Task: carry an angle encoder on the end of an arm's shaft, and hold that shaft's bearing at the same time.

Datum is the outer face of the fork's ear, on the shaft's axis. The ear is 60 mm across and has a 47.02 mm bore, with the outer ring of a 6204 bearing 1 mm inside. Three M3 threads lie on a 53 mm circle, one at the top. Beyond the bearing the shaft goes on as an 8 mm stub.

The encoder's face must lie 14 mm out. It is 38 mm across, with a pilot of 17.97 mm, 2.5 mm long, and three M3 threads on a 25 mm circle that open toward the ear. Its magnet runs with only 0.5 mm of air all round, so keep it central. It weighs under 100 g. We build 50 a year for indoor use.

Everything here shares one axis, so the mount is turned from 6061 bar. A 60 mm flange, 2.5 mm thick, lies on the ear. Its 46.9 mm spigot centres the mount and meets the bearing's outer ring. The bore leaves 0.12 mm of play and the pilot 0.03, so the encoder can sit less than 0.08 mm off centre, well inside its 0.5 mm of air.

From the flange a tube of 37 mm outside and 32 inside runs out to 14 mm. It ends in a 3 mm web with an 18 mm bore for the pilot.

The encoder's threads face the ear, so its screws go in from inside the tube, on the bench. On the 25 mm circle their heads reach 30.5 mm across, which the 32 mm bore lets through. The flange's three screws are then driven from outside, clear of the tube. Four 6.5 mm holes pierce the tube's wall.

The model, in build123d:

```python
"""Encoder mount. Z = 0 is the ear's outer face; +Z points away from the ear, and -Y is up."""

from math import cos, radians, sin, tan
from build123d import *

CLEAR = {2: 2.4, 3: 3.4, 4: 4.5, 5: 5.5, 6: 6.6, 8: 9}
LEAD_IN = 0.5
BEARINGS = {688: (8, 16, 5), 6900: (10, 22, 6), 6002: (15, 32, 9), 7002: (15, 32, 9), 3202: (15, 35, 15.9), 6204: (20, 47, 14), 6005: (25, 47, 12), 6805: (25, 37, 7)}
LINK_R = 30
YOKE_W = 124
CAP_T = 2.5
CAP_PCD = 53
ENCODER_X = 76
ENCODER_D = 38
ENCODER_PCD = 25
MOUNT_HOLE_D = 6.5
ENCODER_PILOT = 18


def on(side, at, points):
    """Places on a face that looks along side ("+x" to "-z") and lies at that coordinate; points are its other two."""
    k, way = "xyz".index(side[1]), int(side[0] + "1")
    return [Plane((*p[:k], at, *p[k:]), x_dir=(0, 1, 0) if k == 0 else (1, 0, 0), z_dir=[way * (i == k) for i in range(3)]).location for p in points]


def ring(pcd, count, start=0, centre=(0, 0)):
    return [(centre[0] + pcd / 2 * cos(a), centre[1] + pcd / 2 * sin(a)) for a in (radians(start + 360 * k / count) for k in range(count))]


def radial(angle, radius, z):
    """A place on a round face about Z, looking outward."""
    return Rot(0, 0, angle) * on("+x", radius, [(0, z)])[0]


DOWN = (Align.CENTER, Align.CENTER, Align.MAX)


def drill(places, d, depth, mouth=0):
    """Holes that go in from the places; mouth is the diameter of a 90 degree countersink. Threads are plain, at the major diameter."""
    with Locations(*places):
        Cylinder(d / 2, depth, align=DOWN, mode=Mode.SUBTRACT)
        if mouth:
            Cone(d / 2, mouth / 2, (mouth - d) / 2, align=DOWN, mode=Mode.SUBTRACT)


def outline(corners, plane=Plane.XY):
    """A closed outline through corners (x, y) or (x, y, radius)."""
    points, runs = [Vector(c[0], c[1]) for c in corners], []
    for k, (corner, here) in enumerate(zip(corners, points)):
        back, ahead = (points[k - 1] - here).normalized(), (points[(k + 1) % len(points)] - here).normalized()
        radius, half = corner[2] if len(corner) > 2 else 0, radians(back.get_angle(ahead)) / 2
        runs.append((here + back * (radius / tan(half)), here + (back + ahead).normalized() * (radius / sin(half) - radius), here + ahead * (radius / tan(half))) if radius else (here,))
    with BuildSketch(plane) as sketch:
        with BuildLine():
            for before, run in zip(runs[-1:] + runs, runs):
                if (before[-1] - run[0]).length > 1e-6:
                    Line(before[-1], run[0])
                if len(run) == 3:
                    ThreePointArc(*run)
        make_face()
    return sketch.sketch


def stepped(outside, inside=None, edge=LEAD_IN):
    """The half section of a turned piece. Each list is z, diameter, z, diameter ... z; its proud corners are chamfered, but not a groove's."""
    def side(steps, sign):
        z, r, points = steps[::2], [d / 2 for d in steps[1::2]], []
        for k, radius in enumerate(r):
            for end, way, other in ((z[k], 1, k - 1), (z[k + 1], -1, k + 1)):
                inner = 0 <= other < len(r)
                drop = sign * (radius - r[other]) if inner else 2 * edge
                groove = inner and z[other + 1] - z[other] < 1.4 and 0 < other < len(r) - 1
                cut = edge if radius and drop >= 1.5 * edge and z[k + 1] - z[k] > 2.4 * edge and not groove else 0
                points += [(radius - sign * cut, end), (radius, end + way * cut)][::way] if cut else [(radius, end)]
        return points
    return outline(side(outside, 1) + side(inside or (outside[0], 0, outside[-1]), -1)[::-1], Plane.XZ)


outer, high = BEARINGS[6204][1], ENCODER_X - YOKE_W / 2
with BuildPart() as part:
    revolve(stepped((-1, outer - 0.1, 0, 2 * LINK_R, CAP_T, ENCODER_D - 1, high), (-1, outer - 6, 0.5, 32, high - 3, ENCODER_PILOT, high), 0.3), Axis.Z)
    drill([radial(45 + 90 * k, ENCODER_D / 2, high / 2) for k in range(4)], MOUNT_HOLE_D, 4)
    drill(on("+z", CAP_T, ring(CAP_PCD, 3, -90)), CLEAR[3], CAP_T)
    drill(on("+z", high, ring(ENCODER_PCD, 3)), CLEAR[3], 3)

result = part.part
```
